This is the housing of the drive that swings a walking robot's leg, and it also fixes that drive in the pelvis; 800 are needed a year, for 313 N m peak. From the output face (z = 0, drive toward −z), it takes an 80 mm reducer from the front, which steps down to 76 mm at −28.5 and has four half-round 4 mm keys, then the output's crossed roller bearing, 80 mm outside, which lies from −18 to −5, and a clamp ring at −6 with eight M4 on 90 mm; from behind come a stator of 85 × 20 mm, whose front lies at −37.5, and an end shield at −65.5 with four M3 on 92.5 mm. The pelvis has a 100 mm bore behind a face at −27, with eight M4 threads and two 4 mm dowels on 109 mm, room 119 mm across and a flow of cooling air, and an assembly stand grips the piece by six radial 5 mm pins at −22.

Everything here is round about one axis, so I turn it from 7075-T6 bar in two chuckings and mill the keyways and holes afterwards. A rib between reducer and stator gives the reducer its stop at −28.5. Four half-round grooves take its keys.

A flange of 118 mm, 10 mm thick, lies on the pelvis's face. At peak, 313 / 0.0545 = 5.7 kN acts on its bolt circle, shared by eight M4 and two dowels.

Screws alone wouldn't centre a housing that reaches 38.5 mm behind the flange. So the 99.9 mm outside fits the bore twice: for 6 mm just behind the flange, and for 12.5 mm at the rear end. Between them the outside drops to 89 mm. That leaves a 2 mm wall over the stator and a ring of space where the air reaches the motor. Six blind 5.5 mm holes in the rim take the stand's pins.

The model, in CadQuery:

```python
"""Hip housing. A large drive's housing with a flange. It is piloted in the pelvis just behind the flange and again at its rear end."""

import math
import cadquery as cq

PITCH = {2: 0.4, 2.5: 0.45, 3: 0.5, 4: 0.7, 5: 0.8, 6: 1.0}  # ISO metric coarse
CLEAR = {2.5: 2.9, 3: 3.4, 4: 4.5, 5: 5.5, 6: 6.6}  # ISO 273 medium
LEAD = 0.4  # lead-in on bores, spigots and shaft ends
BOND, SLIDE = 0.05, 0.1  # play of a bonded seat, and of a large one that is slid in
DOWEL_FIT = 0.02  # a dowel is so tight in one piece and so loose in the other
SEAL_W = 4
NIP, RIB_STEP, KEY_D = 0.1, 4, 4  # the clamp ring's gap to the housing; the step that the reducer sits on; its half-round keys
COLLAR_Z, REAR_COLLAR_Z = -22, -58  # the height of the stand's pin holes; the rear pilot begins 5 ahead of the second
COLLAR_ANGLES = tuple(22.5 + 45 * k for k in range(8))
REAR_ANGLES = (45, 135, 225, 315)

# The large drive
BODY = 100 - SLIDE
PROUD = 1  # output face ahead of the clamp ring
STATOR_D, STACK, WINDINGS, RIM = 85, 20, 31, 2.2  # stator outside, stack, length over windings, bare rim
ROLLER_W = 13  # crossed roller bearing
GEAR_D, GEAR_L = 80, 13  # reducer: outside, length ahead of the windings
CLAMP = (90, 4, 10)  # clamp ring: bolt circle, screw, length
REAR = (92.5, 3)  # bolt circle, screw

roller_front = -PROUD - SEAL_W
face = roller_front - 1 - NIP
gear_back = roller_front - ROLLER_W - GEAR_L
rib = gear_back + 2.5
overhang = (WINDINGS - STACK) / 2
stack_front = gear_back - 1 - overhang
back = stack_front - STACK - overhang - 2.5

HIP_RING_D = 118
HIP_RING_Z = (-27, -17)
HIP_RING_PCD = 109
HIP_PILOT_Z, HIP_DOWEL_ANGLES = -33, (112.5, 247.5)
HIP_DOWEL_D = 4


def polar(radius, angle):
    return radius * math.cos(math.radians(angle)), radius * math.sin(math.radians(angle))


def posts(pcd, angles, z, d, height):
    """Cylinders on a bolt circle, from z up, or down if the height is negative."""
    spots = [polar(pcd / 2, a) for a in angles]
    return cq.Workplane("XY", origin=(0, 0, z)).pushPoints(spots).circle(d / 2).extrude(height)


def tap(part, pcd, angles, z, size, depth, way):
    """Blind tapped holes; the core drill runs two pitches deeper."""
    core = round((size - PITCH[size]) * 20) / 20
    return (
        part
        .cut(posts(pcd, angles, z, size, way * depth))
        .cut(posts(pcd, angles, z, core, way * (depth + 2 * PITCH[size])))
    )


low, top = HIP_RING_Z
stator, winding, ledge = STATOR_D + BOND, STATOR_D - 2 * RIM + 0.6, GEAR_D - RIB_STEP + 0.4
waist = STATOR_D + 4

# The reducer goes in from the front onto a rib, keyed in four grooves; the stator from behind.
profile = [  # diameter, z
    (GEAR_D + 2 * LEAD, face),
    (BODY - 2 * LEAD, face),
    (BODY, face - LEAD),
    (BODY, top),
    (HIP_RING_D - 1, top),
    (HIP_RING_D, top - 0.5),
    (HIP_RING_D, low),
    (BODY, low),
    (BODY, HIP_PILOT_Z),
    (waist, HIP_PILOT_Z),
    (waist, REAR_COLLAR_Z + 5),
    (BODY, REAR_COLLAR_Z + 5),
    (BODY, back + LEAD),
    (BODY - 2 * LEAD, back),
    (stator + 2 * LEAD, back),
    (stator, back + LEAD),
    (stator, stack_front),
    (winding, stack_front),
    (winding, gear_back - 0.5),
    (ledge, gear_back - 0.5),
    (ledge, rib),
    (GEAR_D, rib),
    (GEAR_D, face - LEAD),
]
housing = (
    cq.Workplane("XZ")
    .polyline([(d / 2, z) for d, z in profile])
    .close()
    .revolve(360, (0, 0), (0, 1))
)
housing = housing.cut(posts(GEAR_D, REAR_ANGLES, rib, KEY_D + BOND, face - rib))
housing = tap(housing, CLAMP[0], COLLAR_ANGLES, face, CLAMP[1], CLAMP[2] - 1.5, -1)
housing = tap(housing, REAR[0], REAR_ANGLES, back, REAR[1], 7.5, 1)

housing = housing.cut(posts(HIP_RING_PCD, range(0, 360, 45), low, CLEAR[4], top - low))
housing = housing.cut(posts(HIP_RING_PCD, HIP_DOWEL_ANGLES, low, HIP_DOWEL_D + DOWEL_FIT, top - low))

for angle in (22.5, 67.5, 157.5, 202.5, 292.5, 337.5):  # for the assembly stand's pins
    outward = cq.Plane(origin=(0, 0, COLLAR_Z), xDir=(0, 0, 1), normal=(*polar(1, angle), 0))
    housing = housing.cut(
        cq.Workplane(outward).workplane(offset=HIP_RING_D / 2 - 5).circle(5.5 / 2).extrude(5.5)
    )

result = housing
```
